First driver in a small servo's gear train. Datum: top of the motor's front boss, on the shaft axis, z up.

- Shaft: 1.5 mm across, ends at z 3.0. The pinion must not slip on it at 2.1 mN m, with no room for a screw or key.
- Driven wheel: nylon, 48 teeth, module 0.3, 20 degree pressure angle, profile shift −0.6, face from z 1.35 to 2.55, floating by up to 0.15 mm. Centre distance 8.55 mm. It lies toward −x.
- Reduction 5.33:1.
- The damp wheel can grow by 0.8%; the mesh must not bind.
- Room: a bore 3.97 mm across with a ceiling at z 3.3.
- Speed up to 12,750 rpm on 6 V, both ways, greased.
- 100,000 a year.

A reduction of 5.33 from 48 teeth gives nine teeth, and on a 1.5 mm shaft that leaves little metal. The root circle is 2.16 mm and the bore 1.49 mm, so the wall is 0.33 mm. Brass C360 holds a press fit at that thickness. It is turned from bar, broached to size and hobbed on its bore, so the teeth run true.

The 0.01 mm of interference is the only fastening.

A profile shift of +0.35 widens the tooth roots and reduces undercut. With the wheel's −0.6 the sum is −0.25 modules, so the teeth stand about 0.075 mm back from close mesh. The wheel's growth, 7.2 x 0.008 = 0.06 mm, fits in that.

It is 2.5 mm long, from z 0.5 to 3.0, and covers the wheel's face however the wheel floats.

CAD program (build123d, mm):

```python
"""Motor pinion. Origin: the middle of its lower end, which sits at z 0.5 from the brief's datum."""

from collections import namedtuple
from math import acos, cos, degrees, pi, radians, sin, tan
from build123d import *

Toothing = namedtuple("Toothing", "module teeth shift addendum thinning pressure_angle")
MOTOR_PINION = Toothing(0.3, 9, 0.35, 1, 0.03, 20)
MOTOR_PINION_L = 2.5
MOTOR_PINION_BORE = 1.49


def level(z):
    return Plane.XY.offset(z)


def polar(radius, angle):
    return radius * cos(radians(angle)), radius * sin(radians(angle))


def tip_radius(toothing):
    return toothing.module * (toothing.teeth / 2 + toothing.shift + toothing.addendum)


def toothed(z, toothing, tooth_at=None, gap_at=None):
    """Involute teeth with round roots; a tooth or a gap points to the mating gear."""
    module, teeth, shift, _, thinning, pressure_angle = toothing
    alpha, pitch = radians(pressure_angle), 360 / teeth
    base, root, tip = module * teeth / 2 * cos(alpha), module * (teeth / 2 + shift - 1.25), tip_radius(toothing)
    foot = max(base, root + 0.25 * module)
    radii = [foot + (tip - foot) * (k / 4) ** 1.5 for k in range(5)]
    at_base = (pi / 2 + 2 * shift * tan(alpha) - thinning) / teeth + tan(alpha) - alpha
    flank = [(r, degrees(at_base - tan(acos(base / r)) + acos(base / r))) for r in radii]
    first = gap_at + pitch / 2 if tooth_at is None else tooth_at
    with BuildSketch(level(z)) as gear:
        with BuildLine():
            for k in range(teeth):
                middle = first + k * pitch
                rising = [polar(r, middle - half) for r, half in flank]
                falling = [polar(r, middle + half) for r, half in reversed(flank)]
                Spline(rising)
                ThreePointArc(rising[-1], polar(tip, middle), falling[0])
                Spline(falling)
                ThreePointArc(falling[-1], polar(root, middle + pitch / 2), polar(foot, middle + pitch - flank[0][1]))
        make_face()
    return gear.sketch


with BuildPart() as pinion:
    extrude(toothed(0, MOTOR_PINION, tooth_at=180), MOTOR_PINION_L)
    Hole(MOTOR_PINION_BORE / 2)

result = pinion.part
```
